Housing of a lockable swivel above a prosthetic knee. Datum: the face that the lower coupling stands on; heights up, distances from the axis; mm.

- Below: standard pyramid, base 36, dome radius 28, rim 3.3 high, four faces flaring at 14 degrees, top at 17 and 18.4 across. Lockable tilt, 7 degrees each way.
- Above: a turntable with a flange of 39.3, from 24.6 to 27.4, on a washer 0.5 thick. A threaded ring, M42 x 0.75, holds it down from 27.5 to 32.
- Inner side: a push button, face 20 x 8, centred at 21 high, back face at 25.3, moves in by 3. Its tongue, 8 wide, 19.3 to 24 high, reaches 1 past the axis; a spring behind it bears at 7. A lug on it, at 12 to 16, rises to 26.5.
- Behind: a rod's eye, radius 7.5, centred 23.5 back and 6.7 below the datum, must stay clear.
- Loads: 1,226 N, 100 N m bending, 30 N m twist.
- 3,000 a year.

Pocket, cup and button recess lie inside one another, so the body is investment cast. It is 42CrMo4 at 34 HRC, because set screws and the lock press on small areas, and is nickel-plated. Cup, thread, dome seat and channel are machined.

The drum is 48 mm across, which leaves 3 mm of wall outside the M42 thread. The foot below 13.5 mm is only 42 mm across. A 48 mm foot would touch the rod's eye when tilted back 7 degrees; this one clears it by 0.2 mm. Four M8 set screws in the foot hold the pyramid.

The tongue's channel is 8.08 mm wide, so the lock has little play. Its floor is only 0.9 mm above the pyramid's pocket. The turntable's load passes outside it, through the washer's seat.

A flat bezel, 27 mm wide, surrounds the button, with 2 mm of gap. The recess's floor stops the button after 3 mm; a window in it lets the lug in.

The part in CadQuery (millimetres):

```python
"""Rotator body."""

import math
import cadquery as cq

X, Y, Z = cq.Vector(1, 0, 0), cq.Vector(0, 1, 0), cq.Vector(0, 0, 1)
PYRAMID_D = 36
PYRAMID_NECK_Z = 7
PYRAMID_NECK = 13.4
PYRAMID_SLOPE = 14
PYRAMID_RIM = 3.3
DOME_R = 28
DOME_Z = PYRAMID_RIM - math.sqrt(DOME_R ** 2 - PYRAMID_D ** 2 / 4)
RECEIVER_Z = 3.4
RECEIVER_POCKET = 27.6
RECEIVER_CORNER = 7
SET_SCREW_Z = 13
ROTATOR_D, ROTATOR_FOOT_D, ROTATOR_STEP, ROTATOR_TOP, ROTATOR_EDGE = 48, 42, 13.5, 32, 2
BEZEL_Y, BEZEL_W, BEZEL_TOP = -25.5, 27, 28.5
BUTTON_Z = 21
BUTTON_W = 20
BUTTON_H = 8
BUTTON_GAP = 2
BUTTON_BACK = -25.3
BUTTON_TRAVEL = 3
ROTATOR_ROOF = 18.3
CUP_FLOOR = 24.1
CUP_D = 39.6
THRUST_T = 0.5
FLANGE_T = 2.8
ROTATOR_PLAY = 0.1
TURNTABLE_Z = CUP_FLOOR + THRUST_T
RING_Z = TURNTABLE_Z + FLANGE_T + ROTATOR_PLAY
RING_THREAD = 42
TONGUE_W = 8
TONGUE_Z = 19.3
CHANNEL_END = 7
CHANNEL_W, CHANNEL_FLOOR, CHANNEL_CORNER = TONGUE_W + 0.08, TONGUE_Z - 0.1, 2.6
LOCK_OUT = -16
LOCK_TOP = 26.5
LOCK_WINDOW = 11.6


def polar(r, angle):
    return r * math.cos(math.radians(angle)), r * math.sin(math.radians(angle))


def rod(start, along, d, length):
    return cq.Workplane(cq.Plane(origin=start, normal=along)).circle(d / 2).extrude(length)


def set_screw_ways():
    """Tip and outward direction of a receiver's four set screws, each square to a face of the pyramid."""
    r = PYRAMID_NECK / 2 + (SET_SCREW_Z - PYRAMID_NECK_Z) * math.tan(math.radians(PYRAMID_SLOPE))
    out, down = polar(1, -PYRAMID_SLOPE)
    return [(way * r + Z * SET_SCREW_Z, way * out + Z * down) for way in (X, Y, -X, -Y)]


def receiver_pocket(roof):
    return (
        cq.Workplane("XY", origin=(0, 0, roof))
        .rect(RECEIVER_POCKET, RECEIVER_POCKET)
        .extrude(-60)
        .edges("|Z")
        .fillet(RECEIVER_CORNER)
    )


def receiver(body, roof):
    """Cuts the seat, pocket and four M8 threads that take a prosthetic pyramid."""
    body = body.cut(cq.Workplane("XY", origin=(0, 0, DOME_Z)).sphere(DOME_R))
    body = body.cut(receiver_pocket(roof))
    for tip, way in set_screw_ways():
        body = body.cut(rod(tip, way, 8, 20))
    return body


def rotator_outside():
    """A narrow foot for the set screws, and above it the drum with the button's bezel."""
    foot, r = ROTATOR_FOOT_D / 2, ROTATOR_D / 2
    drum = (
        cq.Workplane("XZ")
        .polyline([(0, RECEIVER_Z), (foot - 1.5, RECEIVER_Z), (foot, RECEIVER_Z + 1.5), (foot, ROTATOR_STEP), (r, ROTATOR_STEP), (r, ROTATOR_TOP), (0, ROTATOR_TOP)])
        .close()
        .revolve(360, (0, 0, 0), (0, 1, 0))
        .faces(">Z")
        .edges()
        .fillet(ROTATOR_EDGE)
    )
    height = BEZEL_TOP - ROTATOR_STEP
    front = (
        cq.Workplane("XY", origin=(0, BEZEL_Y / 2, ROTATOR_STEP))
        .rect(BEZEL_W, -BEZEL_Y)
        .extrude(height)
        .edges("|Z and <Y")
        .fillet(1)
    )
    bezel = (
        cq.Workplane("XY", origin=(0, 0, ROTATOR_STEP))
        .circle(r)
        .extrude(height)
        .union(front)
        .edges("|Z")
        .filter(lambda e: e.Center().y < -1 and abs(math.hypot(e.Center().x, e.Center().y) - r) < 0.01)
        .fillet(5.2)
    )
    return drum.union(bezel)


def button_room():
    """The recess round the button, and the window that its lug goes in by."""
    recess = (
        cq.Workplane("XZ", origin=(0, BUTTON_BACK + BUTTON_TRAVEL, BUTTON_Z))
        .rect(BUTTON_W + 2 * BUTTON_GAP, BUTTON_H + 2 * BUTTON_GAP)
        .extrude(ROTATOR_D / 2)
        .edges("|Y")
        .fillet(3 + BUTTON_GAP)
    )
    window_top = LOCK_TOP + 0.3
    window = (
        cq.Workplane("XZ", origin=(0, LOCK_OUT, (CHANNEL_FLOOR + window_top) / 2))
        .rect(LOCK_WINDOW, window_top - CHANNEL_FLOOR)
        .extrude(10)
        .edges("|Y")
        .fillet(1.6)
    )
    return recess.union(window)


channel = (
    cq.Workplane("XY", origin=(0, (LOCK_OUT + CHANNEL_END) / 2, CHANNEL_FLOOR))
    .rect(CHANNEL_W, CHANNEL_END - LOCK_OUT)
    .extrude(CUP_FLOOR - CHANNEL_FLOOR)
    .edges("|Z and >Y")
    .fillet(CHANNEL_CORNER)
)

body = receiver(rotator_outside(), ROTATOR_ROOF)
body = body.cut(rod((0, 0, CUP_FLOOR), Z, CUP_D, 10))
body = body.cut(rod((0, 0, RING_Z), Z, RING_THREAD, 10))
body = body.cut(button_room())
body = body.cut(channel)

result = body
```
